- Protects the power and signal leads where they cross the folding joint of a drone's arm.
- Sits in the outer half of the joint, in a 30 mm bore 11 mm long. The bore runs from the tip of a locating spigot to the floor of a 40.3 mm tube socket.
- A carbon tube, 40 mm outside and 36 mm inside, is bonded into that socket. Its end stops 1 mm short of the floor.
- The joint folds 90° about a pin 33 mm below the bore's axis. The leads, in a 14 mm sleeve, bend over the spigot's edge and slide lengthwise each time.
- At assembly, a plug of 21 × 10 mm must pass through.
- Nothing may stand out beyond the spigot's tip, where the other half closes.
- Outdoors, dust and damp. 360 a year.

Leads that slide and bend over a metal edge at every fold will chafe, so the liner has to be smooth, slippery and rounded at both ends. It is round all over, so I turn it from acetal tube, with no mould to pay for.

The 21 × 10 mm plug measures 23.3 mm across its corners, so the bore is 25 mm. The outside is 29.9 mm, an easy fit in the 30 mm way, which leaves a wall of 2.45 mm. That is enough for a 2 mm radius at the mouth and another at the back.

A flange 39.8 mm across and 1 mm thick lies on the socket's floor. The bonded tube stops exactly there and overlaps it by 1.9 mm all round, so the liner is trapped without glue or screw. The whole piece is 12 mm long, which brings its mouth flush with the spigot's tip.

The model, in build123d:

```python
"""Spigot liner."""

import math
from build123d import *

FOLD_FLOOR = 9
FOLD_WAY_D = 30
FOLD_SPIGOT_H = 2
LINER_BORE = 25
LINER_MOUTH = 2
LINER_FLANGE_D, LINER_FLANGE, LINER_PLAY = 39.8, 1, 0.1  # the bonded tube traps the flange on the socket's floor


def profile(points, plane=Plane.XY):
    """A closed outline. (u, v) is a corner, (u, v, r) a rounded corner and (u, v, "arc") the middle of an arc."""
    spots, nodes = [Vector(p[0], p[1]) for p in points], []
    for k, (p, here) in enumerate(zip(points, spots)):
        if len(p) == 2 or p[2] == "arc":
            nodes.append((here, len(p) == 3))
            continue
        back, ahead = (spots[k - 1] - here).normalized(), (spots[(k + 1) % len(spots)] - here).normalized()
        half = math.acos(back.dot(ahead)) / 2
        run, sink = p[2] / math.tan(half), p[2] / math.sin(half) - p[2]
        nodes += [(here + back * run, False), (here + (back + ahead).normalized() * sink, True), (here + ahead * run, False)]
    with BuildSketch(plane) as sketch:
        with BuildLine():
            for k, (here, middle) in enumerate(nodes):
                ahead, ahead_middle = nodes[(k + 1) % len(nodes)]
                if middle:
                    ThreePointArc(nodes[k - 1][0], here, ahead)
                elif not ahead_middle and (ahead - here).length > 1e-6:
                    Line(here, ahead)
        make_face()
    return sketch.sketch


def spun(section):
    """Revolves a half section of (r, z) points about z."""
    revolve(profile(section, Plane.XZ), Axis.Z)


LINER_L = (FOLD_FLOOR + LINER_FLANGE - FOLD_SPIGOT_H - 1, FOLD_FLOOR + LINER_FLANGE + FOLD_SPIGOT_H)  # in the inner half, and through the outer half's spigot


def liner_section(length):
    """From the back of the flange: the outside, the bell mouth and the rounded back of the bore."""
    r, bore, sink = (FOLD_WAY_D - LINER_PLAY) / 2, LINER_BORE / 2, LINER_MOUTH * (1 - 0.5 ** 0.5)
    outside = [(LINER_FLANGE_D / 2, 0), (LINER_FLANGE_D / 2, LINER_FLANGE), (r, LINER_FLANGE), (r, length)]
    mouth, back = ([(bore + LINER_MOUTH, z), (bore + sink, z + way * sink, "arc"), (bore, z + way * LINER_MOUTH)] for z, way in ((length, -1), (0, 1)))
    return outside, mouth, back


length = LINER_L[1]

outside, mouth, back = liner_section(length)
with BuildPart() as sleeve:
    spun(outside + mouth + back[::-1])

result = sleeve.part
```
